A spraying drone's tank is closed by this cap, turned by a gloved hand many times a day; 5,000 are needed a year. From the neck's rim downward, the neck is 94 mm across with a 78 mm mouth, and carries two turns of thread, 99.6 mm over the crests, pitch 6 mm, 15° flanks and 1.6 mm crest width, its middle climbing from 17 mm to 5 mm below the rim; a foam gasket, 76 × 101 mm and 2.4 mm thick, must close to 1.6 mm on the rim. A 14 mm rubber vent valve with a 4 mm stem sits in the middle and must pass 7.2 l/min of air as the tank empties, a neighbouring cap comes within 67 mm of the axis, and the contents are pesticides and fertiliser.

Polypropylene resists the chemicals and is cheap to mould. The thread decides the rest: cut 2.8 mm deep, it can't be stripped off a core, and an unscrewing mould is dear for 5,000 a year. The cap is moulded with a plain 95.6 mm bore and the thread is milled to 101.2 mm afterwards: it ends blind at full depth, where a lathe tool would have no run-out. That gives 2 mm of flank contact and 0.8 mm of play at each crest, enough for a hollow-moulded neck that varies. About 1.7 mm of wall remains outside the thread.

The thread runs 30° past the seat, so the cap can follow the gasket as it settles. Its entry is cut back by half a counterbore 2.8 mm deep, which removes the feather edge. A groove above, milled in the same clamping, keeps the gasket in the cap.

The cap is 25 mm high with a 3 mm top, and 24 ribs give a glove its grip. Three 2 mm holes under the valve's lip pass the air at about 13 m/s, which costs little pressure.

The model, in FreeCAD:

```python
"""Filler cap."""

import math

import FreeCAD as App
import Part
from FreeCAD import Vector

DRAFT = 1.5
NECK_PITCH = 6
NECK_THREAD_Z, NECK_TURNS, NECK_CREST, CAP_CREST, CAP_BORE = -17, 2, 99.6, 95.6, 101.2  # 2 mm of flank, 0.8 of play at each crest
THREAD_LAND, THREAD_FLANK, CAP_GROOVE, CAP_SPARE = 1.6, 15, 2.4, 30  # the cap can turn 30 degrees further as its gasket settles
CAP_D, CAP_H, CAP_WALL, CAP_RIBS, CAP_DIMPLES = 106, 25, 3, 24, 6
GASKET_T = 1.6
VENT_STEM = 4
THREAD_START = 90  # off the tank's parting

ORIGIN, Z_AXIS = Vector(0, 0, 0), Vector(0, 0, 1)


def polar(r, angle):
    return r * math.cos(math.radians(angle)), r * math.sin(math.radians(angle))


def lean(height, angle=DRAFT):
    return abs(height) * math.tan(math.radians(angle))


def mirrored(half):
    """A closed outline from its points on one side of the first axis."""
    return [*half, *((u, -v) for u, v in reversed(half) if v)]


def outline(points):
    """A face in the XZ plane."""
    corners = [Vector(x, 0, z) for x, z in points]
    return Part.Face(Part.makePolygon(corners + corners[:1]))


def posts(points, d, z0, z1, angle=0):
    """Round bosses of diameter d at z0, which widen toward z1 by the draft angle."""
    radii = (d / 2, d / 2 + lean(z1 - z0, angle))[::1 if z1 > z0 else -1]
    bases = [Vector(x, y, min(z0, z1)) for x, y in points]
    if angle:
        return [Part.makeCone(*radii, abs(z1 - z0), base) for base in bases]
    return [Part.makeCylinder(d / 2, abs(z1 - z0), base) for base in bases]


def neck_thread(crest, root, z, land=THREAD_LAND):
    """One turn of a trapezoidal thread from the height z."""
    foot = land / 2 + lean((crest - root) / 2, THREAD_FLANK)
    helix = Part.makeHelix(NECK_PITCH, NECK_PITCH, crest / 2)
    profile = outline([(d / 2, h) for d, h in mirrored([(root, foot), (crest, land / 2)])])
    turn = Part.Wire(helix.Edges).makePipeShell([profile.OuterWire], True, True)
    return turn.translated(Vector(0, 0, z))


CAP_TOP, CAP_RELIEF, CAP_RELIEF_END = GASKET_T + CAP_WALL, -0.5, GASKET_T - 0.4
CAP_RIM, CAP_RECESS = CAP_TOP - CAP_H, CAP_BORE + 0.2
BLUNT_START = 2.8  # half a counterbore, so deep, takes the feather edge off the thread's first turn
CAP_GROOVE_Z = NECK_THREAD_Z + (CAP_GROOVE - THREAD_LAND) / 2 + lean((CAP_BORE - NECK_CREST) / 2, THREAD_FLANK) - 0.1  # its lower flank bears on the neck's thread


def blunt_start():
    """The half counterbore on the +x side, with a drafted end wall."""
    top = CAP_RIM + BLUNT_START
    counterbore = posts([(0, 0)], CAP_RECESS, top, CAP_RIM, 1)[0]
    counterbore.rotate(ORIGIN, Z_AXIS, 180)  # keeps the seam out of the half that remains
    window = outline([(0, top), (CAP_D, top), (CAP_D, CAP_RIM), (-lean(BLUNT_START), CAP_RIM)])
    window.translate(Vector(0, -CAP_D, 0))
    return counterbore.common(window.extrude(Vector(0, 2 * CAP_D, 0)))


def cap_moulding():
    body = posts([(0, 0)], CAP_D - 1, CAP_RIM, CAP_TOP, -0.6)[0]
    body = body.makeFillet(3, [e for e in body.Edges if e.CenterOfMass.z > CAP_TOP - 0.01])
    ribs = posts([polar(CAP_D / 2 - 1.2, 360 * k / CAP_RIBS) for k in range(CAP_RIBS)], 3.4, CAP_RIM, CAP_TOP - 4, -1)
    moulding = body.fuse(ribs).removeSplitter()
    moulding = moulding.cut(posts([(0, 0)], CAP_CREST, GASKET_T, CAP_RIM, 0.5))
    moulding = moulding.cut(blunt_start())
    moulding = moulding.cut(posts([(0, 0)], VENT_STEM, GASKET_T, CAP_TOP))
    moulding = moulding.cut(posts([polar(4.6, 120 * k) for k in range(3)], 2, GASKET_T, CAP_TOP))  # air enters under the vent's lip
    return moulding.cut(posts([polar(24, 360 * k / CAP_DIMPLES) for k in range(CAP_DIMPLES)], 9, CAP_TOP - 0.8, CAP_TOP, 30))


cap = cap_moulding()
cap = cap.cut(posts([(0, 0)], CAP_RECESS, CAP_RELIEF, CAP_RELIEF_END))  # keeps the gasket
for k in range(-1, NECK_TURNS):
    groove = neck_thread(CAP_BORE, CAP_CREST - 1, CAP_GROOVE_Z + (k + CAP_SPARE / 360) * NECK_PITCH, land=CAP_GROOVE)
    cap = cap.cut(groove.rotated(ORIGIN, Z_AXIS, THREAD_START + CAP_SPARE))

result = cap
Part.show(result)
```
